If a robot's base turns past its range, a lug on the shoulder runs into a fixed pin. Please design that pin; we need 400 a year plus spares.

- It stands in an aluminium bracket, in a 14 mm H7 bore 11 mm deep, with an M5 thread through the 4 mm of metal under the bore. The bracket's top is the datum.
- The lug passes from 13 to 23 mm above it. The shoulder's underside sweeps at 24.5 mm.
- A rubber sleeve of 13.5 mm bore is stretched over the pin, from 6 to 22 mm up. It stands on the roof of the rear box, which has a 16 mm hole for the pin.
- The lug's sloping side pushes with the drive's 137 N m, on a lever of 82 mm from the base axis. The pin must stay straight under that.
- In a crash at full speed it may bend, and must then come out from above with a hex key.

The drive's push is 137 / 0.082 = 1670 N, about 17.5 mm above the bracket, so 29 N m bends the pin where it enters the bore. At 13.92 mm outside and 5.5 mm inside, the section modulus is 258 mm³ and the stress 113 MPa. C45 stands that easily, yet it is soft enough to bend in a crash and not snap, so I leave it unhardened.

It is a plain turned sleeve, 33 mm long, held by one M5 × 30 screw down the middle. The head sits in a 9 mm counterbore that begins 15 mm above the bracket, well away from the most stressed section. The top ends at 22 mm, 2.5 mm under the shoulder, with the screw head sunk below it. 0.08 mm of clearance in the bore lets it lift out once the screw is gone. But a bend of more than a few degrees bends the screw as well, and I have not shown that it then still turns out: bend one sleeve in a bracket and try it before the batch is made. Zinc plating keeps rust off.

CAD program (CadQuery, mm):

```python
"""Stop sleeve. Its foot is at z = 0, and the bracket's top at z = 11. J1_MOTOR_FACE and STOP_TOP are heights above the robot's sole."""

import cadquery as cq

CLEAR = {3: 3.4, 4: 4.5, 5: 5.5, 6: 6.6, 8: 9}
SLIP = 0.04  # clearance in the bore, on each side
J1_MOTOR_FACE = 117
MOUNT = (70, 84, 30)  # length, width, height
BRACKET = (55, 84, 15)
BRACKET_UNDER = J1_MOTOR_FACE + MOUNT[2]
STOP_D = 14
STOP_DEPTH = 11
STOP_TOP = 184

BRACKET_TOP = BRACKET_UNDER + BRACKET[2]
STOP_FOOT, STOP_SCREW_SEAT = BRACKET_TOP - STOP_DEPTH, BRACKET_UNDER + 30
HEAD_D = 9
EDGE = 0.4

sleeve = (
    cq.Workplane("XY")
    .circle(STOP_D / 2 - SLIP)
    .extrude(STOP_TOP - STOP_FOOT)
    .faces(">Z")
    .workplane()
    .cboreHole(CLEAR[5], HEAD_D, STOP_TOP - STOP_SCREW_SEAT)
)

# both ends of the screw hole, then the top's edges and the foot's outer edge
sleeve = sleeve.edges(cq.selectors.RadiusNthSelector(0)).chamfer(EDGE)
sleeve = sleeve.faces(">Z").edges().chamfer(EDGE)
sleeve = sleeve.faces("<Z").edges(cq.selectors.RadiusNthSelector(-1)).chamfer(EDGE)

result = sleeve
```
